A picker shuttle slides and drives along this straight rail, which ends 246.9 mm from its front, 0.4 mm short of a second rail that must line up with it. The second rail turns, with its own rack, on a shimmed pivot 344.5 mm from this rail's front. Measured from the base's top face, the shuttle's V-shoes need 90 degree edges with their apexes at 30.7 mm height and 32.6 mm apart, and a 6 mm wide rack sits at 29.5 mm, held from below by M2.5 screws at 28.8, 123.0 and 220.4 mm from the front and a 3 mm dowel at 233.0 mm. The base offers M3.5 threads 19.8 mm each side of centre at 21.6 and 231 mm, and 3 mm dowels 20 mm to the right at 45 and 241 mm; a block 17 mm wide and 17 mm high stands under the last 18 mm, and an M4 stop screw goes in from above at 4.5 mm, 8.8 mm to the right. A code strip 7 mm high is glued to each side of the rail's head, its lower edge at 19.2 mm height, from 26 to 242.9 mm. The shuttle brings 9 N down, 27 N along and 28 N across, indoors and without grease; 4,000 rails a year.

The section is constant over the whole length, so I extrude it in 6063-T6 and saw it. The end at the joint is then milled square to length, because a saw's error would eat into the 0.4 mm gap. An extrusion isn't straight enough for the joint, so the V-edges and the rack's seat carry 0.5 mm of stock and are milled in one set-up from the underside. Any rail then has its edges at the same height above its underside, and the shim at the second rail's pivot brings the two level.

The head stands on two 3.1 mm legs with 3.5 mm feet. The channel between them, 17.4 mm wide and 17.7 mm high, clears the block and gives access to the rack's screws, whose heads sink into 5.5 mm counterbores.

The foot screws' 7 mm heads have to pass the V-edges on their way down: 19.8 - 3.5 = 16.3 mm against edges flattened at 16.0 mm. The dowel hole near the joint is round and fixes the position along the track. The front one is a 4 mm slot, which takes up error in the spacing.

The model, in CadQuery:

```python
"""Fixed rail: y from its front end, z from the base's underside, 6 mm below the base's top face."""

import math
import cadquery as cq

DOWEL, DOWEL_SLIP = (3, 10), 3.02  # ISO 2338: pressed into base or rail, and a slip fit in the piece that it locates
BASE_T = 6
PIVOT_Y = 344.5
RAIL_TOP, RAIL_UNDER, CHANNEL_TOP, FOOT_TOP = 39.7, 24.7, 23.7, 9.5
V_Z, V_TIP, V_HALF = 36.7, 16.3, 3  # the 90 degree guide edges: height, apex, half height
HEAD_HALF, LEG_OUT, LEG_IN, FOOT_HALF = 11.3, 11.8, 8.7, 23.6
TROUGH_HALF, TROUGH_Z, GROOVE_HALF = 6.3, 37.8, 3.1
RACK_MODULE = 1
RACK_Z = 35.5
RACK_PITCH = math.pi * RACK_MODULE
JOINT_GAP = 0.4
TURN_HALF = 31 * RACK_PITCH - JOINT_GAP / 2  # both ends of the turning rack fall in a tooth gap
FIXED_L = PIVOT_Y - TURN_HALF - JOINT_GAP
FOOT_HOLE = 3.9
FOOT_HOLES = [(side * 19.8, y) for y in (21.6, 231) for side in (-1, 1)]
FOOT_DOWELS, FOOT_SLOT = [(20, 45), (20, 241)], 4  # the front one stands in a slot of this length; the one at the joint sets the pitch
STOP_SCREW, STOP_THREAD = (8.8, 4.5), (7.2, 8.6)  # threads: tapped and drilled depth
FIXED_RACK_SCREWS = [PIVOT_Y - (n + 0.5) * RACK_PITCH for n in (100, 70, 39)]  # under teeth
FIXED_RACK_DOWEL = PIVOT_Y - 35.5 * RACK_PITCH
RACK_SEAT_Z = 27
RACK_SEAT_D = 5.5


def tapped(at, d, pitch, thread, depth):
    """The cutter for a tapped blind hole, down from a point, with the point of a 118 degree drill."""
    drill = d - pitch
    return (
        cq.Workplane("XZ", origin=at)
        .polyline([(0, 0), (d / 2, 0), (d / 2, -thread), (drill / 2, -thread), (drill / 2, -depth), (0, -depth - 0.3 * drill)])
        .close()
        .revolve(360, (0, 0), (0, 1))
    )


def level(z):
    return cq.Workplane("XY", origin=(0, 0, z))


RAIL_HEAD = [(GROOVE_HALF, RACK_Z), (GROOVE_HALF, TROUGH_Z), (TROUGH_HALF, TROUGH_Z), (TROUGH_HALF, RAIL_TOP), (V_TIP - V_HALF, RAIL_TOP), (V_TIP - 0.3, V_Z + 0.3),
             (V_TIP - 0.3, V_Z - 0.3), (V_TIP - V_HALF, V_Z - V_HALF), (HEAD_HALF, V_Z - V_HALF), (HEAD_HALF, RAIL_UNDER)]
RAIL_LEG = [(LEG_OUT, RAIL_UNDER), (LEG_OUT, FOOT_TOP), (FOOT_HALF, FOOT_TOP), (FOOT_HALF, BASE_T), (LEG_IN, BASE_T), (LEG_IN, CHANNEL_TOP)]


def both_sides(half):
    return half + [(-x, z) for x, z in half[::-1]]


rail = cq.Workplane("XZ").polyline(both_sides(RAIL_HEAD + RAIL_LEG)).close().extrude(-FIXED_L)

# holes in the feet
foot = level(BASE_T)
foot_t = FOOT_TOP - BASE_T
rail = (
    rail.cut(foot.pushPoints(FOOT_HOLES).circle(FOOT_HOLE / 2).extrude(foot_t))
    .cut(level(BASE_T).center(*FOOT_DOWELS[0]).slot2D(FOOT_SLOT, DOWEL_SLIP, 90).extrude(foot_t))
    .cut(level(BASE_T).center(*FOOT_DOWELS[1]).circle(DOWEL_SLIP / 2).extrude(foot_t))
)

# rack screws and dowel, from the channel
rack_screws = [(0, y) for y in FIXED_RACK_SCREWS]
rail = (
    rail.cut(level(CHANNEL_TOP).pushPoints(rack_screws).circle(RACK_SEAT_D / 2).extrude(RACK_SEAT_Z - CHANNEL_TOP))
    .cut(level(CHANNEL_TOP).pushPoints(rack_screws).circle(2.9 / 2).extrude(RAIL_TOP - CHANNEL_TOP))
    .cut(level(CHANNEL_TOP).center(0, FIXED_RACK_DOWEL).circle(DOWEL[0] / 2).extrude(RACK_Z - CHANNEL_TOP))
)

rail = rail.cut(tapped((*STOP_SCREW, RAIL_TOP), 4, 0.7, *STOP_THREAD))

result = rail
```
